Four lifting screws in a robot are turned together by one 06B roller chain (pitch 9.525 mm, rollers 6.35), and each screw needs a sprocket that turns it with 6 N m. The screw's lower end is 15 mm in diameter with a 5 mm parallel key, and a locknut presses the sprocket up against the inner ring of a bearing. From that ring's face, the chain's middle is 19.35 mm down; on the way there the part passes through a 33 mm hole in the bearing housing. All four must turn at the same rate. A magnetic sensor counts the teeth of one of them. That makes 800 a year.

The sprocket is also the spacer that clamps the bearing, so it has a long hub: 22 mm from the locknut's face to the ring. The hub is 25 mm across, which bears on the ring and leaves 4 mm all round in the housing's hole. Over the keyway 2.7 mm of wall remains.

Nineteen teeth give a pitch diameter of 57.9 mm. At 6 N m each sprocket takes 6 / 0.029 = 207 N from the chain, and an odd number spreads wear over the rollers. The teeth are 5.3 mm wide and bevelled on both sides, to lead the chain on.

C45 steel suits the wear, and a magnetic sensor can read it. The blank is turned and reamed so that bore and tooth circle run true, the gaps are milled one by one, and the keyway is broached. The key sees about 6,000 / 7.5 = 800 N.

The part in build123d (millimetres):

```python
"""Sprocket, hub up. z = 0 is the locknut's face, and the bearing ring's face is at z = 22."""

from math import cos, pi, radians, sin
from build123d import *

LEAD_IN = 0.5
THRUST_LOW = 58
TEETH = 19
CHAIN_PITCH = 9.525
TOOTH_WIDTH = 5.3
TIP_D = 62
TOOTH_BEVEL = (4, 1.1)
SPROCKET_LOW = 36
SCREW_FIT = (15, 25, 5, 2.3)
PITCH_R = CHAIN_PITCH / 2 / sin(pi / TEETH)


def flipped(points):
    return [(x, -y) for x, y in points[::-1]]


def rounded(points, radius):
    """A polygon with round corners."""
    turning = sum(a[0] * b[1] - a[1] * b[0] for a, b in zip(points, [*points[1:], points[0]]))
    with BuildSketch() as outline:
        Polygon(*(points if turning > 0 else points[::-1]), align=None)
        if radius:
            fillet(outline.vertices(), radius)
    return outline.sketch


def window(x0, x1, y0, y1, radius=10):
    return rounded([(x0, y0), (x1, y0), (x1, y1), (x0, y1)], radius)


def turned(outline):
    """A round body from its (diameter, z) outline."""
    with BuildPart() as body:
        with BuildSketch(Plane.XZ):
            add(rounded([(d / 2, z) for d, z in outline], 0))
        revolve(axis=Axis.Z)
    return body.part


SPROCKET_HEIGHT = THRUST_LOW - SPROCKET_LOW
SEAT_R = 3.3
FLANK = 24
TOOTH_BACK = [(TIP_D - 2 * TOOTH_BEVEL[0], 0), (TIP_D, TOOTH_BEVEL[1])]
TOOTH_FRONT = [(d, TOOTH_WIDTH - z) for d, z in TOOTH_BACK]


def sprocket_front(hub):
    return [(hub - 1, SPROCKET_HEIGHT), (hub, SPROCKET_HEIGHT - LEAD_IN), (hub, TOOTH_WIDTH), *TOOTH_FRONT]


def tooth_gap(less=0, reach=6):
    """One roller seat with its two flanks, on +x, less the radius of a cutter: the points where they begin and end."""
    r, c, s = SEAT_R - less, cos(radians(FLANK)), sin(radians(FLANK))
    root = (PITCH_R - r * s, r * c)
    return (root[0] + reach * c, root[1] + reach * s), root


def toothed(outline):
    """A turned blank with its tooth gaps cut."""
    mouth, root = tooth_gap()
    with BuildSketch() as gap:
        with BuildLine():
            Polyline(root, mouth, *flipped([root, mouth]))
            ThreePointArc((root[0], -root[1]), (PITCH_R - SEAT_R, 0), root)
        make_face()
    with BuildPart() as wheel:
        add(turned(outline))
        with BuildSketch():
            with PolarLocations(0, TEETH):
                add(gap.sketch)
        extrude(amount=TOOTH_WIDTH, mode=Mode.SUBTRACT)
    return wheel.part


def chain_wheel(bore, hub, key, way):
    with BuildPart() as sprocket:
        add(toothed([*sprocket_front(hub), *TOOTH_BACK[::-1], (bore, 0), (bore, SPROCKET_HEIGHT - LEAD_IN), (bore + 2 * LEAD_IN, SPROCKET_HEIGHT)]))
        extrude(window(0, bore / 2 + way, -key / 2, key / 2, 0), amount=SPROCKET_HEIGHT, mode=Mode.SUBTRACT)
    return sprocket.part


result = chain_wheel(*SCREW_FIT)
```
